Outer half of a two-part chain case on a robot vehicle's swing arm. It keeps fingers, grit and grass out. Datum: the joint plane and the axle's axis, depths outboard. The motor's axis is 172 mm forward and moves 3 mm either way.

- The inner half's rim follows a belt shape: radius 88 mm round the axle and 38 mm round the motor. It has three round lugs for M4 screws: 93 mm behind the axle, and 90 mm ahead of it, 71 mm up and down.
- Chain: reaches 77 mm from the axle and 23 mm from the motor's axis.
- Axle hub ends at a depth of 11 mm; motor shaft and sprocket at 12 mm.
- A turning 28 mm spacer passes out along the axle.
- The tyre begins at 36 mm.
- No load but knocks from stones. Three a year.

Three pieces a year pay for no mould, and the shape is a curved pan with lugs. So it is printed in PA12 powder, open side up. The material is tough enough for stones.

Walls and floor are 2 mm. The pan is 15 mm deep outside and 13 mm inside, which leaves 1 mm over the motor's shaft and 2 mm over the hub. The 1 mm is tight, so the floor must not sag. Over the motor's shaft the walls hold it, 36 mm from the shaft's axis ahead, above and below. Round the axle, where 2 mm is free, they stand 86 mm away, so a raised ring, 1 mm high and 3 mm wide, stiffens that large round area. Even there 20 mm stays free to the tyre.

The outline follows the inner half's rim. Three 3 mm lugs take the M4 screws.

A 32 mm hole gives the turning spacer 2 mm all round. As the hole is closed, the wheel must come off before the cover does. I accept that for a guard without a slot.

CAD program (CadQuery, mm):

```python
"""Outer chain cover."""

import math
import cadquery as cq

CLEAR = {3: 3.4, 4: 4.5, 5: 5.5, 6: 6.6, 8: 9, 10: 10.5}  # clearance holes
AXLE_SPACER_D = 28  # each wheel nut, at 70 N m, clamps hub, spacer and bearing against the axle's middle
CHAIN_PITCH = 9.525
CHAIN_LINKS = 68
SMALL_TEETH = 12
LARGE_TEETH = 48
COVER_JOINT = 131
COVER_OUT = 146
COVER_T = 2
COVER_EAR_T = 3
COVER_R = 88
COVER_NOSE_R = 38


def pitch_radius(teeth):
    return CHAIN_PITCH / 2 / math.sin(math.pi / teeth)


def chain_centres():
    """Distance of the sprockets at which the chain closes."""
    centres = CHAIN_LINKS * CHAIN_PITCH / 4
    for _ in range(20):
        slope = math.asin((pitch_radius(LARGE_TEETH) - pitch_radius(SMALL_TEETH)) / centres)
        engaged = (SMALL_TEETH + LARGE_TEETH) / 2 + (LARGE_TEETH - SMALL_TEETH) * slope / math.pi
        centres = (CHAIN_LINKS - engaged) * CHAIN_PITCH / 2 / math.cos(slope)
    return centres


CHAIN_CENTRES = chain_centres()


def wrap(nose_r, r):
    """The outline of a band drawn round the nose circle and the large circle at the origin."""
    sin = (r - nose_r) / CHAIN_CENTRES
    cos = math.sqrt(1 - sin**2)
    return (
        cq.Workplane("XY")
        .moveTo(-r * sin, -r * cos)
        .threePointArc((r, 0), (-r * sin, r * cos))
        .lineTo(-CHAIN_CENTRES - nose_r * sin, nose_r * cos)
        .threePointArc((-CHAIN_CENTRES - nose_r, 0), (-CHAIN_CENTRES - nose_r * sin, -nose_r * cos))
        .close()
    )


COVER_EARS = [(COVER_R + 5, 0), (-90, 71), (-90, -71)]


def cover_half(floor):
    """A pan from its floor to the joint between the halves, which is z = 0."""
    pan = wrap(COVER_NOSE_R, COVER_R).extrude(floor).faces(">Z").edges().fillet(2.5)
    ears = cq.Workplane("XY").pushPoints(COVER_EARS).circle(8).circle(CLEAR[4] / 2).extrude(COVER_EAR_T)
    pocket = wrap(COVER_NOSE_R - COVER_T, COVER_R - COVER_T).extrude(floor - COVER_T)
    return pan.union(ears).cut(pocket)


floor = COVER_OUT - COVER_JOINT
bead = cq.Workplane("XY", origin=(0, 0, floor)).circle(62).circle(59).extrude(1)  # stiffening bead
bore = cq.Workplane("XY").circle(AXLE_SPACER_D / 2 + 2).extrude(floor)

result = cover_half(floor).union(bead).cut(bore)
```
